- Slides on a helicopter's rotor mast and carries two rocking arms, which pass swashplate tilt to the stabilizer paddles but let collective movement go by.
- Mast: ground steel, 24.97 mm across. Its axis, at the level of the arms' pivots, is the datum.
- The arms rock on opposite sides, in upright planes. Each one's bush stands on a flat face 23 mm from the axis, and an M4 screw goes through it.
- The slider must turn with the mast. A 4 mm steel pin hangs beside it, parallel to the mast, 14 mm off the axis in both directions.
- Travel: about 6 mm each way. The rotor hub's underside is 26 mm above the datum.
- 838 rpm; dust and spray mist.
- One per rotor, 200 a year.

A plain block does this. It is milled from 7075 plate to 40 × 46 × 22 mm, with the two arm faces 46 mm apart, and anodised against wear on the mast.

The bore is 25.03 mm, which gives 0.06 mm of play. Over a length of 22 mm the block can then tip by no more than 0.16°. Whether it jams when the arms push unevenly depends on friction: if one arm pushes alone, 23 mm off the axis, the block locks above a coefficient of 22 / (2 × 23) = 0.48. Oiled, it stays near 0.15 and slides; dry and dirty it can come close to that limit, so the mast must be kept oiled. At the top of its travel it is still 9 mm short of the hub.

A 4.1 mm hole runs down one corner for the guide pin, which turns the block with the mast. Between pin hole and bore 5 mm of metal remains.

The threads for both pivot screws come from one straight hole across the block, through the mast's bore. The two arms therefore share one axis. Each thread has 10 mm of metal, and the screws must end short of the mast.

CAD program (build123d, mm):

```python
"""Washout slider."""

import math
from build123d import *

CUT = Mode.SUBTRACT
LEAD_IN = 0.5
MAST_D = 25
YOKE_HALF = 20
GUIDE_PIN = (14, 14)


def top(z):
    """Sketch plane with x, y; it extrudes upward."""
    return Plane.XY.offset(z)


def front(y):
    """Sketch plane with x, z; it extrudes toward -y."""
    return Plane.XZ.offset(-y)


def rounded(points, radii, closed):
    """Lines through the points, with an arc of the given radius at each corner."""
    stops, edges = [], []
    for k, (p, r) in enumerate(zip(points, radii)):
        if r and (closed or 0 < k < len(points) - 1):
            a, b = (points[k - 1] - p).normalized(), (points[(k + 1) % len(points)] - p).normalized()
            half = math.acos(a.dot(b)) / 2
            stops.append((p + a * (r / math.tan(half)), p + (a + b).normalized() * (r / math.sin(half) - r), p + b * (r / math.tan(half))))
        else:
            stops.append((p,))
    for k, stop in enumerate(stops):
        if len(stop) == 3:
            edges.append(Edge.make_three_point_arc(*stop))
        following = stops[(k + 1) % len(stops)][0]
        if (closed or k < len(stops) - 1) and (following - stop[-1]).length > 1e-6:
            edges.append(Edge.make_line(stop[-1], following))
    return Wire(edges)


def outline(plane, *corners):
    """A polygon of corners (u, v) or (u, v, radius)."""
    if sum(a[0] * b[1] - a[1] * b[0] for a, b in zip(corners, corners[1:] + corners[:1])) < 0:
        corners = corners[::-1]
    return plane * Face(rounded([Vector(c[0], c[1]) for c in corners], [c[2] if len(c) > 2 else 0 for c in corners], True))


def pad(plane, u0, u1, v0, v1, radius=0):
    return outline(plane, (u0, v0, radius), (u1, v0, radius), (u1, v1, radius), (u0, v1, radius))


def discs(plane, d, *centres):
    with BuildSketch(plane) as sketch:
        with Locations(*(centres or [(0, 0)])):
            Circle(d / 2)
    return sketch.sketch


def drill(plane, d, depth, *centres):
    """Holes from a sketch plane: along its normal, or against it if depth is negative."""
    extrude(discs(plane, d, *centres), depth, mode=CUT)


def seat(plane, d, depth, *centres):
    """Bores with a lead-in."""
    drill(plane, d, depth, *centres)
    for centre in centres or [(0, 0)]:
        mouth = Plane(plane.from_local_coords(centre), z_dir=plane.z_dir * math.copysign(1, depth))
        add(Solid.make_cone(d / 2 + LEAD_IN, d / 2, LEAD_IN, mouth), mode=CUT)


with BuildPart() as slider:
    extrude(pad(top(-11), -YOKE_HALF, YOKE_HALF, -YOKE_HALF - 3, YOKE_HALF + 3, 6), 22)
    seat(top(11), MAST_D + 0.03, -22)
    drill(top(11), 4.1, -22, GUIDE_PIN)
    drill(front(YOKE_HALF + 3), 4, 2 * YOKE_HALF + 6)

result = slider.part
```
